Between jobs the nozzles of a UV printer must be shut off from light and dust, or the ink hardens in them.
- The nozzles sit in four openings in a flat plate, together 28 mm wide and 62.4 mm high.
- On the same vertical centre line the plate has two M4 threads, 44 mm above and below the middle. Thumb screws with 12 mm shanks go in by hand and need about 6 mm of thread.
- Lamp windows begin 54.8 mm above and below the middle and stay free.
- A soft seal, 40 x 76 x 3 mm with an opening of 31 x 66 mm, is glued into this part. It should be squeezed by about a third.
- While printing, the part is parked on the head's flat side, on two equal threads.
- Contact with UV ink; 50 a year.

A shallow lid with a pocket for the seal is enough, and at this number sintering it in PA12 is cheaper than any mould.

The pocket is 2 mm deep. The 3 mm seal stands out by 1 mm and is squeezed by a third when the lid meets the plate, however hard the thumb screws are turned. The pocket is 0.6 mm wider and higher than the seal, so that it drops in.

At 6 mm overall, 4 mm of solid nylon stays behind the seal, and the 12 mm screws still get their 6 mm of thread. The lid must be ordered in black to keep light out: natural sintered PA12 is white and lets some through.

The lid is 100 mm high, so it ends 4.8 mm before the lamp windows. The screw holes are 4.5 mm. It is 46 mm wide, which leaves a rim beside the pocket. The same two holes serve for parking.

CAD program (FreeCAD, mm):

```python
"""Nozzle cap. Between jobs two thumb screws hold it over the nozzles, against light and dust."""

import FreeCAD as App
import Part
from FreeCAD import Vector

Y = Vector(0, 1, 0)
BOTH = (-1, 1)
CLEAR = {3: 3.4, 4: 4.5, 5: 5.5, 6: 6.6, 8: 9, 10: 11}
CAP = (46, 6, 100)
CAP_SEAL = (40, 3, 76)
CAP_SCREWS = 44
CAP_POCKET = 2


def rounded_block(width, depth, height, radius):
    """A block from y = 0 to depth, centred in x and z, with its edges along y rounded."""
    block = Part.makeBox(width, depth, height, Vector(-width / 2, 0, -height / 2))
    edges = [e for e in block.Edges if abs(e.CenterOfMass.y - depth / 2) < 1e-6]
    return block.makeFillet(radius, edges)


CAP_HOLES = [(0, s * CAP_SCREWS) for s in BOTH]

cap = rounded_block(CAP[0], CAP[1], CAP[2], 5)
cap = cap.cut(rounded_block(CAP_SEAL[0] + 0.6, CAP_POCKET, CAP_SEAL[2] + 0.6, 3))
for x, z in CAP_HOLES:
    cap = cap.cut(Part.makeCylinder(CLEAR[4] / 2, CAP[1], Vector(x, 0, z), Y))

result = cap
Part.show(result)
```
